- Takes the two screws at one end of a servo, from behind a 1.5 mm aluminium frame, so that the servo can be changed from outside with one hex key.
- Screws: M3, 10 mm apart, coming through 3.2 mm holes. They reach 3.5 mm past the frame's inner face.
- The frame's window for the servo has its edge 3.2 mm from the line of the screws. The servo's case must pass through it freely.
- Nobody can reach the back once the craft is built, so it must stay put with the screws out.
- Pull: up to about 130 N a screw when the servo stalls. Engine vibration.
- Needed: 3,000 a year.

Loose nuts would drop into the frame, so both threads go in one small bar, bonded to the back of the plate. At 3,000 a year it has to be quick to make: flat 6061 bar, sawn to length, then drilled and tapped in a jig.

The bar is 6 mm wide. Centred on the screws, it stops 0.2 mm short of the window, so it can't catch the servo's case. It is 17 mm long, which leaves 2 mm of metal beyond each thread.

At 4 mm thick it uses all 3.5 mm of screw that comes through, seven turns of M3. A pull of 130 N shears that thread with about 130/(π × 2.5 × 3.5) = 5 MPa, so aluminium is enough. The bond holds the bar while the screws are out, and keeps it from turning with the first screw to go in and the last to come out. The screws are threadlocked against the vibration, so that last one can take about 1 N m to loosen. This shears the glue with about 1000 × 9 / 2340 = 4 MPa at the bar's corners; epoxy on clean, roughened aluminium holds over 10 MPa, but foam tape would let the bar spin.

CAD program (build123d, mm):

```python
"""Nut plate."""

from build123d import *

Z = Vector(0, 0, 1)
ON_BASE = (Align.CENTER, Align.CENTER, Align.MIN)
SERVO_AXIS = 10
SERVO_HOLES = [(SERVO_AXIS + i * 24, j * 5) for i in (-1, 1) for j in (-1, 1)]  # 48 x 10
NUT_PLATE = (6, 17, 4)


def spot(at, z=Z, x=None):
    """A place whose z and x axes point the given ways."""
    return Location(Plane(Vector(at), x_dir=x, z_dir=z))


def boss(d, at, way, length, mode=Mode.ADD):
    with Locations(spot(at, way)):
        Cylinder(d / 2, length, align=ON_BASE, mode=mode)


def hole(d, at, way, depth):
    boss(d, at, way, depth, Mode.SUBTRACT)


with BuildPart() as plate:
    Box(*NUT_PLATE, align=ON_BASE)
    for y in {y for _, y in SERVO_HOLES}:
        hole(3, (0, y, 0), Z, NUT_PLATE[2])

result = plate.part
```
